Hirers of a camera dolly set its steering by hand and lock it with this knob. It screws onto a fixed, upright 1/4-20 bolt.

Measured from the top of the steel washer it bears on:

- The washer is 19 mm across with a 6.8 mm hole.
- The bolt ends 12.4 mm up.
- A battery stands beside the knob. Its near edge is 22 mm from the bolt's axis and its top is 18.2 mm up. Fingers must get round the knob above it.
- It must give about 800 N of clamping from 1 N·m of hand torque, many times a day, without the thread wearing out or the clamping going slack.
- Dry indoor use, 200 a year.

Fingers need room over the battery, so the grip starts 19.3 mm up, just above its top, on a 22 mm hub that is 19 mm high and stands 0.3 mm off the washer. The grip is 12 mm high and 35 mm across, which leaves 4.5 mm to the battery's edge. Six scallops give hold, and 1 N·m takes about 57 N at the rim.

I turn the body from acetal and mill the scallops. Acetal alone would creep under 800 N and its thread would wear. A knurled brass insert, 12.7 mm long, therefore goes into a 9.45 mm hole from below, up to a shoulder. It must bear directly on the washer, so that the clamping force runs from brass to steel and the plastic carries only the hand's torque.

The hole is therefore 12.4 mm deep, and the insert stands out 0.3 mm below the hub. In a hole just as deep as the insert is long, the brass would end flush with the hub, and an insert a tenth short would leave the acetal on the washer, where it creeps and the clamping goes slack. With 0.3 mm, the insert can be a tenth short and the hole a tenth deep, and the brass still stands out 0.1 mm.

Above a 2.8 mm web the knob is bored out to 14 mm.

The part in CadQuery (millimetres):

```python
"""Steering knob."""

import cadquery as cq

QUARTER_CLEAR = 6.8
EDGE = 0.3  # lead-in chamfer
KNOB_H, KNOB_HUB_D, KNOB_D, KNOB_GRIP, KNOB_LOBES, KNOB_SCALLOP_R, KNOB_WAIST = 31, 22, 35, 12, 6, 5.5, 28.5
KNOB_MOUTH_D = 14
INSERT_HOLE = 9.45
INSERT_L = 12.7
INSERT_OUT = 0.3  # the brass stands out so far below the hub, to bear on the washer
KNOB_WEB = 2.8


def make_steering_knob():
    """Its knurled insert is pressed in from below to a shoulder and stands out under the hub's underside at z = 0."""
    grip = KNOB_H - KNOB_GRIP
    return (
        cq.Workplane("XZ")
        .polyline([(0, 0), (KNOB_HUB_D / 2, 0), (KNOB_HUB_D / 2, grip), (KNOB_D / 2 - 1, grip), (KNOB_D / 2, grip + 1),
                   (KNOB_D / 2, KNOB_H - 1.5), (KNOB_D / 2 - 1.5, KNOB_H), (0, KNOB_H)])
        .close()
        .revolve(360, (0, 0, 0), (0, 1, 0))
        .faces(">Z").workplane(origin=(0, 0, KNOB_H))
        .polarArray(KNOB_WAIST / 2 + KNOB_SCALLOP_R, 0, 360, KNOB_LOBES)
        .hole(2 * KNOB_SCALLOP_R)
        .faces(">Z").workplane(origin=(0, 0, KNOB_H))
        .cboreHole(QUARTER_CLEAR, KNOB_MOUTH_D, KNOB_H - (INSERT_L - INSERT_OUT) - KNOB_WEB)
        .faces("<Z").workplane(origin=(0, 0, 0))
        .hole(INSERT_HOLE, INSERT_L - INSERT_OUT)
        .faces("<Z").edges(cq.selectors.RadiusNthSelector(0))
        .chamfer(EDGE)
    )


result = make_steering_knob()
```
